- Holds four cable plugs upright on top of a motor, so that they meet their headers when an inverter is set down over them. They need a little sideways float.
- Datum: middle of the phase plug, on the motor's flat top; x across, y rearward.
- Phase plug: 22.9 mm in x, 8.6 mm in y.
- Signal plugs, all at x = 20.5 and 6.5 mm wide in x: 6 mm long at y = 12, 8 mm at y = 21, 10 mm at y = 32. They must not be swapped.
- Every plug has a groove round it, 1 mm deep and 1.6 mm wide, just above the motor's top. Plugs arrive with their leads on.
- Below the groove, the plugs' ends stand in openings in the motor's top. These stop the phase plug from moving more than 0.8 mm forward, and the signal plugs from moving more than 0.8 mm towards +x.
- M3 threads in the motor at (-8, 9), (13, 9) and (13, 36).
- The inverter's floor lies on the motor all round and carries heat, so take little area.
- Dry inside; 3,000 a year.

A flat plate whose edges enter the plugs' grooves does the whole job. It is 1.5 mm thick for the 1.6 mm grooves. Laser cutting needs no tool at 3,000 a year, and stainless 304 needs no coating on its cut edges.

A plug is wider on both sides of its groove, so it cannot enter a closed window. Each has an open notch instead: the phase plug slides in from the front edge, the signal plugs from the side.

The edges reach 0.75 mm into the 1 mm grooves, which leaves 0.25 mm of float towards each notch's sides and root. Towards its mouth, the motor's openings stop the plug. The signal notches are 4.5, 6.5 and 8.5 mm wide. A larger plug will not enter a smaller notch, and a smaller one finds no hold at the sides of a larger notch, so a swap shows at once.

The outline is an L within 39 x 44.5 mm. It follows the two rows of plugs and leaves the rest of the motor's top to the inverter's floor. Three 3.4 mm holes take the screws.

The part in build123d (millimetres):

```python
"""Plug carrier. Holds the motor's plugs upright and afloat, so that they meet their headers as the inverter is set down.

The brief's datum, the middle of the phase plug, lies at x = -7, y = 85 here; z = 0 is the motor's top.
"""

from build123d import *

LEAD_IN = 0.5
CLEAR = {3: 3.4, 4: 4.5, 5: 5.5}
PHASE_AT, SIGNAL_X, SIGNAL_PLUGS = (-7, 85), 13.5, {"Thermistor": (4, 97), "Brake": (6, 106), "Encoder": (8, 117)}  # the motor's plugs, with poles and y
CARRIER, CARRIER_T, CARRIER_R = [(-22, 81), (17, 81), (17, 125.5), (2.5, 125.5), (2.5, 98), (-22, 98)], 1.5, 1.5
CARRIER_SCREWS = [(-15, 94), (6, 94), (6, 121)]
PLUG_GROOVE = 1
PLUG_FLOAT = 0.25
POWER_HEADER = (22.9, 8.6, 9)
SIGNAL_PITCH = 2
SIGNAL_DEPTH = 6.5


def level(z):
    return Plane.XY.offset(z)


def discs(diameter, places, z=0):
    with BuildSketch(level(z)) as sketch:
        with Locations(*places):
            Circle(diameter / 2)
    return sketch.sketch


def rounded(corners, plane=Plane.XY):
    """An outline of (x, y) or (x, y, radius) corners."""
    with BuildSketch(plane) as sketch:
        Polygon(*[c[:2] for c in corners], align=None)
        for corner in corners:
            if len(corner) > 2:
                fillet(sketch.vertices().sort_by_distance((*corner[:2], 0))[0], corner[2])
    return sketch.sketch


def bores(diameter, places, z0, z1):
    extrude(discs(diameter, places, z0), z1 - z0, mode=Mode.SUBTRACT)


def carrier_outline():
    """An L with a notch for each plug; each notch fits its own plug only."""
    front_left, front_right, *rest = [(x, y, CARRIER_R) for x, y in CARRIER]
    bite, front, right = PLUG_GROOVE - PLUG_FLOAT, front_left[1], front_right[0]
    (x, y), half, root = PHASE_AT, POWER_HEADER[0] / 2 - bite, PHASE_AT[1] + POWER_HEADER[1] / 2 - bite
    front_notch, side_notches = [(x - half, front), (x - half, root), (x + half, root), (x + half, front)], []
    for poles, y in SIGNAL_PLUGS.values():
        half, root = signal_width(poles) / 2 - bite, SIGNAL_X - SIGNAL_DEPTH / 2 + bite
        side_notches += [(right, y - half), (root, y - half), (root, y + half), (right, y + half)]
    return [front_left, *[(*p, LEAD_IN) for p in front_notch], front_right, *[(*p, LEAD_IN) for p in side_notches], *rest]


def signal_width(poles):
    return poles / 2 * SIGNAL_PITCH + 2


with BuildPart() as carrier:
    extrude(rounded(carrier_outline()), CARRIER_T)
    bores(CLEAR[3], CARRIER_SCREWS, 0, CARRIER_T)

result = carrier.part
```
